Design a door for the side of a control cabinet, opened by hand without tools; 240 a year.

The opening is 340 x 340 mm in a frame 40 mm deep. Datums are its lower edge, its middle and the frame's outer face. In each corner sits a bracket with 40 mm legs, 5 mm thick at their ends, and a sloping back from end to end, starting 2 mm behind the outer face. The rail below has a slot along its top, 8.2 mm wide and 12.5 mm deep, centred 20 mm in.

Magnetic catches of 4 kg stand on both sides, 255 mm up; their poles lie 3.5 mm behind the outer face and 4 to 13 mm in from the sides. A bought recessed pull snaps into a 96 x 50 mm cut-out, centred 253 mm up. An M4 earth stud, pressed into a 4 mm hole, sits in the bottom edge, 90 mm from the middle.

The magnets need steel, so the door is 1.5 mm DC01, laser cut, folded and powder coated. It has no hinge. The bottom edge is folded inward by 20.5 mm as a sill that stands on the rail, then down as a lip that hangs 6.5 mm into the slot. The user tilts the top out against two catches, about 80 N, and lifts the door away.

The lip lies 21 to 22.5 mm behind the frame's face, inside the slot's 15.9 to 24.1 mm, which leaves room to tilt. The top edge is folded in by 15 mm to stiffen the sheet.

All four corners are cut off at 45°, and clear the brackets' sloping backs by at least 1.4 mm. The folds therefore run only 252 mm along the edges. There is 1.5 mm of air at both sides and at the top. The face sits 2 mm inside the frame, so its back meets the magnets' poles.

CAD program (build123d, mm):

```python
"""Door.

The origin is the middle of its outer face, 169.25 above the opening's lower edge and 2 behind the frame's outer face.
Seen from outside, x points left, y up and z into the cabinet.
FRAME_Z0, FRAME_Z1, MID_Z, DOOR_Z and HANDLE_Z are heights above the floor; the opening's lower edge lies at 185.
"""

from functools import cache
from build123d import *

FRAME_Z0, FRAME_Z1 = 105, 605
BAR = 40
POST_L = FRAME_Z1 - FRAME_Z0
MIDDLE_L = POST_L - 4 * BAR
PANEL_T = 1.5
PANEL_R = 1.5
PANEL_GAP = 1.5
PANEL_CORNER = 47
DOOR = MIDDLE_L
DOOR_FLANGE = 15
DOOR_SILL, DOOR_LIP = 20.5, 8  # the lower flange ends in a lip that hangs in the rail's slot
MID_Z = (FRAME_Z0 + FRAME_Z1) / 2
HANDLE_CUT = (96, 50)
HANDLE_Z = 438
DOOR_STUD = (90, 10.5)
STUD_D = 4
ADD, CUT = Mode.ADD, Mode.SUBTRACT


def facing(origin, z, x=None):
    return Plane(origin, x_dir=x, z_dir=z).location


def outline(*corners):
    """A sketch through corners (x, y) or (x, y, radius)."""
    points = [c[:2] for c in corners]
    if sum(a[0] * b[1] - a[1] * b[0] for a, b in zip(points, points[1:] + points[:1])) < 0:
        points.reverse()
    with BuildSketch() as shape:
        Polygon(*points, align=None)
        for x, y, *radius in corners:
            if radius and radius[0]:
                fillet(shape.vertices().sort_by_distance((x, y, 0))[0], radius[0])
    return shape.sketch


def rod(d, z0, z1, mode=ADD):
    add(Solid.make_cylinder(d / 2, abs(z1 - z0), Plane((0, 0, min(z0, z1)))), mode=mode)


def bore(d, z0, z1):
    rod(d, z0, z1, CUT)


def drilled(places, d, depth):
    with Locations(*places):
        bore(d, 0, -depth)


def flange(edge, along, out, t, radius, height):
    """A sheet's flange, folded up by 90 degrees: edge is the middle of its outer corner, out points away from the sheet."""
    bend = outline((-radius - t, 0), (0.001, 0, radius + t), (0.001, height), (-t, height), (-t, t, radius - 0.001), (-radius - t, t))
    extrude(Plane(edge, x_dir=out, z_dir=Vector(out).cross(Vector(0, 0, 1))) * bend, along / 2, both=True)


def cornered(w, h, flange_on):
    """The face of a panel w x h between profiles: its corners clear the brackets, and it ends at the bends on the sides named."""
    bend = PANEL_T + PANEL_R
    x, y = w / 2 - PANEL_GAP, h / 2 - PANEL_GAP
    cx, cy = w / 2 - PANEL_CORNER + PANEL_GAP, h / 2 - PANEL_CORNER + PANEL_GAP
    if flange_on == "sides":
        x, cy = w / 2 - bend, h / 2 - PANEL_CORNER + bend
    else:
        y, cx = h / 2 - bend, w / 2 - PANEL_CORNER + bend
    return [(-cx, -y), (cx, -y), (x, -cy), (x, cy), (cx, y), (-cx, y), (-x, cy), (-x, -cy)]


DOOR_H = DOOR - PANEL_GAP
DOOR_Z = MID_Z - PANEL_GAP / 2  # it stands on its lower flange
DOOR_FACE = cornered(DOOR, DOOR_H, "ends")
DOOR_STUD_AT = facing((DOOR_STUD[0], -DOOR_H / 2, DOOR_STUD[1]), (0, 1, 0), (0, 0, 1))


@cache
def make_door():
    t, wide, foot = PANEL_T, 2 * DOOR_FACE[1][0], -DOOR_H / 2
    with BuildPart() as lip:
        flange((0, 0, 0), wide, (0, 1, 0), t, PANEL_R, DOOR_LIP)
    with BuildPart() as door:
        extrude(outline(*DOOR_FACE), t)
        flange((0, -foot, 0), wide, (0, 1, 0), t, PANEL_R, DOOR_FLANGE)
        flange((0, foot, 0), wide, (0, -1, 0), t, PANEL_R, DOOR_SILL - t - PANEL_R)
        add(facing((0, foot + t, DOOR_SILL), (0, -1, 0), (1, 0, 0)) * lip.part)
        drilled([DOOR_STUD_AT * Pos(0, 0, t)], STUD_D, t)
        with Locations((0, HANDLE_Z - DOOR_Z)):
            Box(*HANDLE_CUT, 10, mode=CUT)
    return door.part


result = make_door()
```
